Hands lift a loaded cart by two of these, each taking 140 N, often wet and in the sun. It goes on a straight 22 mm tube, pushed on from the tube's end at the cart's middle. A metal coupler ends 48 mm from the middle, with corners 27 mm out from the tube's axis, and the tube's bend begins at 213 mm. The hand should not slide against either. The yearly number is 6,000.

EPDM rubber stands sun and salt water and can stretch over the tube, so no glue or screw is needed. The bore is 21.5 mm, 0.5 mm under the tube.

The barrel is 34 mm across. The grip is 120 mm long, enough for a hand, and fits the 165 mm between coupler and bend. Nine shallow grooves, 10 mm apart, give wet fingers some hold.

A flange at each end keeps the hand in place. The one next to the coupler is 56 mm across, so it covers the metal corners, which reach 27 mm from the axis. The outer one is 46 mm. Both are 5 mm thick with rounded edges, and generous radii lead into the barrel. The grip is pressed round a mandrel in a mould that parts along its axis, which frees both flanges.

The model, in CadQuery:

```python
"""Grip. z runs outward along the tube; z = 0 is the end face of the 56 mm flange, 50 mm from the cart's middle."""

import cadquery as cq

TUBE_D = 22
GRIP_L = 120
GRIP_D = 34
GRIP_FLANGES = (56, 46)
GRIP_END = 5
GRIP_RINGS = 9

big, small = (d / 2 for d in GRIP_FLANGES)
bore, barrel = TUBE_D / 2 - 0.25, GRIP_D / 2

grip = (
    cq.Workplane("XZ")
    .polyline([
        (bore, 0),
        (big, 0),
        (big, GRIP_END),
        (barrel, GRIP_END),
        (barrel, GRIP_L - GRIP_END),
        (small, GRIP_L - GRIP_END),
        (small, GRIP_L),
        (bore, GRIP_L),
    ])
    .close()
    .revolve(360, (0, 0, 0), (0, 1, 0))
)
grip = grip.edges("%CIRCLE").filter(lambda e: e.radius() > barrel + 1).fillet(2)
grip = grip.edges("%CIRCLE").filter(lambda e: abs(e.radius() - barrel) < 0.01).fillet(3.5)

rings = (
    cq.Workplane("XZ")
    .pushPoints([
        (barrel + 1.2, GRIP_L / 2 + 10 * (i - (GRIP_RINGS - 1) / 2))
        for i in range(GRIP_RINGS)
    ])
    .circle(2)
    .revolve(360, (0, 0, 0), (0, 1, 0))
)

result = grip.cut(rings)
```
